- Upright skin round the tail and left side of a carrier's base. A safety scanner looks out through it.
- Datum: centre line, floor, and the wall's front edge on the left, as seen from the front (station 0, aft positive).
- Outer face: straight at 372 mm left of centre to station 123, then 17° inward to station 403, where it crosses the tail, 573 mm wide between corners. On the right it goes 113 mm up the matching flank and meets a separate side piece.
- A 3 mm deck with corners rounded to 32 mm lies on top, underside at 247 mm. The lower edge is 32 mm above the floor.
- Scanner: on the centre line at station 353, beam 185 mm above the floor; it must see the tail and the rear part of both flanks.
- Skirt screws M5, 54 mm high: at station 35 on the left, and 200 mm to each side of centre on the tail.
- Light knocks only; 80 a year.

The scanner's view decides this wall. A slot 30 mm high, from 170 to 200 mm above the floor, puts the beam in its middle. It runs across the whole tail and round both corners, and ends on the left flank in a 15 mm radius, 165 mm behind the knee. On the right it runs out through the end of the sheet, and the side piece closes it after bending.

That leaves 138 mm of wall below the slot and 47 mm above, joined at the left. I use 3 mm S235, laser-cut and bent three times with a radius punch to an outer radius of 32 mm, to match the deck. Once deck and side piece are welded on, the upper strip is held along its edge and at both ends.

Three 5.5 mm holes take the skirt's screws. Exposed edges get a 0.3 mm chamfer; the top edge under the deck weld stays square.

CAD program (build123d, mm):

```python
"""Tail wall. The left side and the tail, with the slot open at its right end for bending

x runs to the right from the centre line, as seen from the front, y aft and z up from the floor; station 0 is at y = 277.
"""

import math
from build123d import *

def tan(angle):
    return math.tan(math.radians(angle))


def polar(radius, angle):
    return radius * math.cos(math.radians(angle)), radius * math.sin(math.radians(angle))


def moved(points, to):
    return [(x + to[0], y + to[1]) for x, y in points]


def both(points):
    """The right half of an outline or pattern, followed by its left half."""
    return [*points, *[(-x, y) for x, y in points[::-1] if x]]


CLEAR = {3: 3.4, 4: 4.5, 5: 5.5, 6: 6.6, 8: 9, 10: 11}  # clearance holes, ISO 273
EDGE_BREAK = 0.3  # chamfer on the cut edges that a hand meets, made at the bench on pieces too large to tumble
REAR_Y1 = 400
BASE_X, BASE_Z0, BASE_Z1, SHELL_T, CORNER_R = 372, 32, 250, 3, 32
SHOULDER_Z = BASE_Z1 - SHELL_T
SLOT_Z0 = 170
SLOT_Z1 = 200
SLOT_Z, SLOT_H = (SLOT_Z0 + SLOT_Z1) / 2, SLOT_Z1 - SLOT_Z0
SKIRT_SCREW_Z = 54
TAIL_Y0, TAIL_Y1, TAIL_ANGLE, TAIL_SLOT_START = 277, 680, 17, 180


def outline(points, mode=Mode.ADD):
    """A polygon in the sketch that is being built, drawn anticlockwise."""
    area = sum(a[0] * b[1] - b[0] * a[1] for a, b in zip(points, [*points[1:], points[0]]))
    Polygon(*(points if area > 0 else points[::-1]), align=None, mode=mode)


def round_off(sketch, points, radius):
    """Fillets the sketch's corners at these points."""
    fillet([sketch.vertices().sort_by_distance((*p, 0))[0] for p in points], radius)


def cut_edges(sheet, thickness, z0=-math.inf, z1=math.inf):
    """The edges between these heights where a sheet's two sides meet its cut faces, but for those of round holes."""
    normals = {}
    for face in sheet.faces():
        for edge in face.edges():
            normals.setdefault(edge, []).append(face.normal_at(edge @ 0.5))
    square = [edge for edge, ways in normals.items() if abs(ways[0].dot(ways[-1])) < 0.01 and not edge.is_closed and abs(edge.length - thickness) > 0.01]
    return ShapeList(square).filter_by_position(Axis.Z, z0 - 0.01, z1 + 0.01)


def shifted(line, distance):
    """The polyline moved to its left."""
    ways = [(Vector(*b) - Vector(*a)).normalized() for a, b in zip(line, line[1:])]
    lefts = [Vector(-w.Y, w.X) for w in (ways[0], *ways, ways[-1])]
    moved = [Vector(*p) + (a + b) * (distance / (1 + a.dot(b))) for p, a, b in zip(line, lefts, lefts[1:])]
    return [(p.X, p.Y) for p in moved]


def folded(line, thickness, radius, plane=Plane.XY):
    """Section of a sheet that lies left of the polyline and is bent at each corner with this inner radius."""
    back = shifted(line, thickness)
    with BuildSketch(plane) as section:
        outline([*line, *back[::-1]])
        for a, b, c, behind in zip(line, line[1:], line[2:], back[1:]):
            turns_left = (b[0] - a[0]) * (c[1] - b[1]) > (b[1] - a[1]) * (c[0] - b[0])
            round_off(section, [b], radius + thickness * turns_left)
            round_off(section, [behind], radius + thickness * (not turns_left))
    return section.sketch


def facing(origin, normal, x=None):
    """A place whose z axis is the normal."""
    return Location(Plane(origin, x_dir=x, z_dir=normal))


def on_wall(line, leg, along):
    """A place on the outside of a base wall at the height of the skirt's screws."""
    a, way = Vector(*line[leg]), (Vector(*line[leg + 1]) - Vector(*line[leg])).normalized()
    return facing(a + way * along + Vector(0, 0, SKIRT_SCREW_Z), (way.Y, -way.X, 0), way)


def drill_at(places, diameter, depth=10):
    """Holes through a wall at these places, in the part that is being built."""
    with Locations(*places):
        Cylinder(diameter / 2, 2 * depth, mode=Mode.SUBTRACT)


TAIL_X = BASE_X - (TAIL_Y1 - REAR_Y1) * tan(TAIL_ANGLE)
TAIL_LINE = both([(BASE_X, TAIL_Y0), (BASE_X, REAR_Y1), (TAIL_X, TAIL_Y1)])
TAIL_FLANK = (TAIL_Y1 - REAR_Y1) / polar(1, TAIL_ANGLE)[0]
TAIL_SEAM, = moved([polar(TAIL_SLOT_START, 90 + TAIL_ANGLE)], TAIL_LINE[1])
TAIL_SLOT_ENDS = [Pos(0, 0, SLOT_Z - SKIRT_SCREW_Z) * on_wall(TAIL_LINE, *p) for p in ((1, TAIL_SLOT_START), (3, TAIL_FLANK - TAIL_SLOT_START))]
TAIL_SCREWS = [on_wall(TAIL_LINE, *p) for p in ((0, 35), (2, TAIL_X - 200), (2, TAIL_X + 200), (4, REAR_Y1 - TAIL_Y0 - 35))]


def wall_section(line):
    return folded(line, SHELL_T, CORNER_R - SHELL_T, Plane.XY.offset(BASE_Z0))


def point(place, *local):
    return [round(v, 4) + 0 for v in (place * Pos(*(local or (0, 0, 0)))).position]


as_cut = False
line = [TAIL_SEAM, *TAIL_LINE[2:]]
as_cut = as_cut

outside, inside = (tuple(point(TAIL_SLOT_ENDS[0], SLOT_H / 2, 0, depth)[:2]) for depth in (10, -10))
with BuildPart() as wall:
    extrude(wall_section(line), amount=SHOULDER_Z - BASE_Z0)
    with BuildSketch(Plane.XY.offset(SLOT_Z0)):
        outline(both([inside, outside, (BASE_X, TAIL_Y1 + 10)]))
    extrude(amount=SLOT_H, mode=Mode.SUBTRACT)
    for end, aft in zip(TAIL_SLOT_ENDS, (1, -1)):
        with BuildSketch(Plane(end)):
            SlotCenterPoint((aft * SLOT_H / 2, 0), (0, 0), SLOT_H)
        extrude(amount=10, both=True, mode=Mode.SUBTRACT)
    drill_at(TAIL_SCREWS, CLEAR[5])
    if not as_cut:
        chamfer(cut_edges(wall, SHELL_T, z1=SHOULDER_Z - SHELL_T), EDGE_BREAK)

result = wall.part
```
